On each side of a welded aluminium robot hull, a drive gearbox sits inside one wall, and its shaft runs on through a second wall into a chain case. An open slot separates the walls. This piece bridges the slot and carries the gearbox.

Requirements, measured along the shaft from the gearbox's face:

- Gearbox pilot: 50 diameter, 2.5 long. Four M6 threads, 15 deep, on a 65 circle.
- First wall: 3 thick, from 9 to 12. Second wall: 2 thick, from 44 to 46. The piece is to be joined to both, and the slot's mud kept out.
- A 25 shaft turns through it.
- The gearbox's screws go in from the chain case.
- Loads: 55 Nm of reaction torque, and 700 N across the shaft's end when one chain pulls alone.
- The gearbox face must stay flat after joining.
- 20 a year.

Welding to both walls makes the joint stiff and closes the slot, so the boss is a plain ring in weldable 6061, turned from bar. Its only other features are four drilled holes and small chamfers.

It is 49 long. The gearbox end stands 9 mm proud of the first wall, so about 6 mm clear of a 3 mm fillet. That lessens the pull of the seam's shrinkage on the seating face, but aluminium carries the heat there all the same, and the distance alone doesn't keep the face flat. After welding it must be checked with a straightedge; if a 0.05 mm feeler passes under, the face is skimmed square to the bore, with a facing cutter on a bar through it. The other end stands 3 mm past the second wall, enough for a fillet.

The bore is 50.2, so it takes the pilot and clears the 25 mm shaft widely. The outside is 79: round the 6.6 mm screw holes this leaves 3.7 mm of metal outside and 4.1 inside. M6 × 60 screws pass right through and reach 11 mm into the gearbox. They share the torque at 55 Nm / (4 × 32.5 mm) = 423 N each, which clamping friction carries.

The model, in build123d:

```python
"""Drive boss. Welded through both walls, it bridges the slot between them; its bore takes the gearbox's pilot, and its face stands 9 proud of the nearest wall.
The hull's left and right bosses are welded on one mandrel through their bores, which the jig holds in line with the shaft holes in the chain cases' outer walls."""

from math import cos, radians, sin
from build123d import *

GEARBOX_PCD = 65
GEARBOX_FACE = 78
PILOT_D = 50
BOSS_D, BOSS_BORE, BOSS_END = 79, PILOT_D + 0.2, 127
CLEAR = {3: 3.4, 4: 4.5, 5: 5.5, 6: 6.6, 8: 9}
ON_FLOOR = (Align.CENTER, Align.CENTER, Align.MIN)


def polar(r, angle, about=(0, 0)):
    return about[0] + r * cos(radians(angle)), about[1] + r * sin(radians(angle))


def ring_of(pcd, about=(0, 0), first=45, count=4):
    return [polar(pcd / 2, first + 360 * k / count, about) for k in range(count)]


GEARBOX_SCREWS = ring_of(GEARBOX_PCD, first=0)


def bore(points, d, plane=Plane.XY, depth=None):
    """Holes through all, or to a flat floor at depth under the plane."""
    drill = Solid.make_cylinder(d / 2, depth or 2000)
    add([drill.moved(plane.location * Pos(*p, -(depth or 1000))) for p in points], clean=False, mode=Mode.SUBTRACT)


def sleeve(outside, inside, length, edge=0):
    """A plain ring on z = 0, with chamfers where edge is given."""
    with BuildPart() as part:
        Cylinder(outside / 2, length, align=ON_FLOOR)
        bore([(0, 0)], inside)
        if edge:
            chamfer(part.edges().filter_by(GeomType.CIRCLE), edge)
    return part.part


with BuildPart() as part:
    add(sleeve(BOSS_D, BOSS_BORE, BOSS_END - GEARBOX_FACE, 0.5))
    bore(GEARBOX_SCREWS, CLEAR[6])

result = part.part
```
